Inside a stainless control cabinet, a steel plate carries all the switchgear. It is 800 × 1,150 × 5 mm and weighs about 56 kg loaded. I need the two upright supports that hold it off the cabinet's back.

The back is 2 mm 304 sheet and your supports are welded to it. The plate is fixed from the front by four M8 × 16 bolts, 750 mm apart across and 25 mm from its top and bottom edges. Keep at least 25 mm of air behind the plate for screw ends. The cabinet stands in a wet barn, so no fixing may pierce the back. The machine travels and shakes a little. 80 a year.

A plain bar is enough here: 304 flat bar, 16 × 30 mm, sawn to 1,150 mm and tapped twice. It welds to the cabinet's back without mixing metals and is pickled with it.

The bar stands on edge, so the plate sits 30 mm off the back. Running the bar over the plate's full height spreads the load along the thin sheet: 56 kg is only about 275 N for each rail.

The M8 threads are 25 mm from each end. They are blind, 15 mm deep with the drill point at 17.5, so 12.5 mm of solid bar stays between thread and cabinet wall and no water can get in. Through the 5 mm plate, a 16 mm bolt has 11 mm in the thread.

CAD program (build123d, mm):

```python
"""Plate rail."""

from build123d import *

PLATE_RAIL = (16, 30)
PLATE_LOW = 700
PLATE_TOP = 1850
UP = (0, 0, 1)
AFT = (0, 1, 0)
ON_BASE = (Align.CENTER, Align.CENTER, Align.MIN)
THREAD_PITCH = {3: 0.5, 4: 0.7, 5: 0.8, 6: 1, 8: 1.25, 10: 1.5, 12: 1.75, 16: 2, 20: 2.5, 24: 3}


def at(x, y, z, way=UP):
    """A place whose own z points along way."""
    return Plane((x, y, z), x_dir=(0, 1, 0) if abs(way[0]) > 0.9 else Vector(0, 0, 1).cross(Vector(way)) if way[0] else (1, 0, 0), z_dir=way).location


def holes(d, places, depth=30):
    """Holes that reach depth to both sides of each place."""
    with Locations(*places):
        Cylinder(d / 2, 2 * depth, mode=Mode.SUBTRACT)


def blind_threads(d, places, depth):
    holes(d, places, depth)
    holes(round(d - THREAD_PITCH[d] + 0.01, 1), places, depth + 2 * THREAD_PITCH[d])


PLATE_SCREW_ZS = (PLATE_LOW + 25, PLATE_TOP - 25)

with BuildPart() as part:
    Box(*PLATE_RAIL, PLATE_TOP - PLATE_LOW, align=ON_BASE)
    blind_threads(8, [at(0, PLATE_RAIL[1] / 2, z - PLATE_LOW, AFT) for z in PLATE_SCREW_ZS], 15)

result = part.part
```
